A lamp shines through this red window in a toy robot's domed head, which must survive knocks and drops. The dome, 2.2 thick, turns about the head's axis: above the seam its side runs from radius 85 to 84.3 at 12 up, bends with a 27 mm radius toward radius 45 at 48 up, and blends with 100 into a flat top. The opening is cut straight down and mirrored about the front, with corners at radius/bearing/rounding 75.5/17/66, 73/50/14, 60.5/63/16, 59/82/30, 62/106/1.5, 50/93/18, 47/72/25, 53.5/50/18 and 54.5/17/46 (mm, degrees, mm). The window goes in from inside and should lie flush outside; 200,000 a year.

Polycarbonate can be moulded clear red and takes knocks well, which a lit window on a head needs.

The visor is 3.5 thick in the opening. Its outer face follows the dome, so it lies flush, and a gap of 0.15 all round lets it drop in despite small differences in moulding.

Round the edge a flange reaches 2.2 beyond the opening and lies behind the dome's wall, about 1.3 thick. It gives the cement a face to hold. A push from outside loads that cement, while a pull from outside only seats the flange harder, so the window cannot be drawn out through the opening.

The sides of the raised part run straight up, as the opening does. The mould therefore needs no slides, and its parting follows the flange.

CAD program (build123d, mm):

```python
"""Visor."""

import functools
import math
from build123d import *

def tan(degrees):
    return math.tan(math.radians(degrees))


def polar(radius, degrees, centre=(0, 0)):
    return centre[0] + radius * math.cos(math.radians(degrees)), centre[1] + radius * math.sin(math.radians(degrees))


def rect(x0, x1, y0, y1, r=0):
    return [(x0, y0, r), (x1, y0, r), (x1, y1, r), (x0, y1, r)]


WALL = 2.2  # all shells
DRAFT = 1
NECK_TOP = 210
HEAD_Z = 262
HEAD_D = 170
CROWN = [(-30, -12, 0), (HEAD_D / 2 + 0.6, -12, 0), (HEAD_D / 2 - 0.7, 12, 27), (45, 48, 100), (-30, 48, 0)]
JAW = [(-30, 12, 0), (HEAD_D / 2 + 0.6, 12, 0), (HEAD_D / 2 - 0.5, -9, 9), (44, -27, 36), (33.5, NECK_TOP - HEAD_Z, 2), (-30, NECK_TOP - HEAD_Z, 0)]
VISOR_EDGES = ((75.5, 17, 66), (73, 50, 14), (60.5, 63, 16), (59, 82, 30), (62, 106, 1.5), (50, 93, 18), (47, 72, 25), (53.5, 50, 18), (54.5, 17, 46))  # radius, bearing from the front, bend
VISOR = [(*polar(r, side * bearing - 90), bend) for side in (1, -1) for r, bearing, bend in VISOR_EDGES[::side]]
HANDLE = rect(-36, 36, 44, 64, 9)


def outline(corners, inset=0, z=0):
    """A closed wire through corners (x, y, radius), moved inward by inset."""
    points = [Vector(x, y, z) for x, y, _ in corners]
    hand = math.copysign(1, sum(a.cross(b).Z for a, b in zip(points, points[1:] + points[:1])))
    bends = []
    for k, point in enumerate(points):
        come, go = (point - points[k - 1]).normalized(), (points[(k + 1) % len(points)] - point).normalized()
        turn = math.atan2(come.cross(go).Z, come.dot(go))
        left = Vector(0, 0, 1).cross(come + go).normalized()
        point += left * (hand * inset / math.cos(turn / 2))
        r = corners[k][2] and max(corners[k][2] - inset * hand * math.copysign(1, turn), 0.3)
        reach = r * abs(math.tan(turn / 2))
        bends.append((point - come * reach, point + left * math.copysign(r / math.cos(turn / 2) - r, turn), point + go * reach))
    edges = []
    for bend, after in zip(bends, bends[1:] + bends[:1]):
        if (bend[0] - bend[2]).length > 1e-6:
            edges.append(Edge.make_three_point_arc(*bend))
        edges.append(Edge.make_line(bend[2], after[0]))
    return Wire(edges)


def block(corners, z0, z1, inset=0, draft=DRAFT, edge=0):
    """The outline at z0, drawn to z1 and narrowing by the draft; edge rounds the far end."""
    solid = Solid.make_loft([outline(corners, inset, z0), outline(corners, inset + abs(z1 - z0) * tan(draft), z1)], ruled=True)
    return solid.fillet(edge, solid.faces().sort_by(Axis.Z)[-1 if z1 > z0 else 0].edges()) if edge > 0 else solid


def prism(corners, plane, a, b, inset=0):
    """The outline on a plane, drawn from a to b along its normal."""
    return Solid.extrude(plane * Face(outline(corners, inset, a)), plane.z_dir * (b - a))


def bar(x0, x1, y0, y1, z0, z1):
    return Solid.make_box(abs(x1 - x0), abs(y1 - y0), abs(z1 - z0), Plane((min(x0, x1), min(y0, y1), min(z0, z1))))


def turned(profile, inset=0):
    """The outline (radius, z, corner radius) turned about z; corners beyond the axis are cut off."""
    face = Plane.XZ * Face(outline(profile, inset))
    if min(r for r, _, _ in profile) < 0:
        face = face.split(Plane.YZ)
    return Solid.revolve(face, 360, Axis.Z)


def one(shapes):
    """The single solid that a boolean leaves."""
    return max(Compound(shapes if isinstance(shapes, list) else [shapes]).solids(), key=lambda s: s.volume)


@functools.cache
def head_form(up, inset=0):
    """The crown (1) or the jaw (-1), lying on its rim, with the slot of the carrying handle."""
    dome = turned([(r, up * z, bend) for r, z, bend in (CROWN if up > 0 else JAW)], inset)
    return one((dome & bar(-99, 99, -99, 99, 0, 99)) - block(HANDLE, 60, -1, -inset - 1.5, draft=1.5))


with BuildPart() as visor:
    add(one(prism(VISOR, Plane.XY, 10, 60, -2.2) & head_form(1)))
    add([head_form(1, WALL + 1.3), one(bar(-99, 99, -99, 99, 5, 70).cut(head_form(1, WALL + 0.03), prism(VISOR, Plane.XY, 0, 80, 0.15)))], mode=Mode.SUBTRACT)

result = visor.part
```
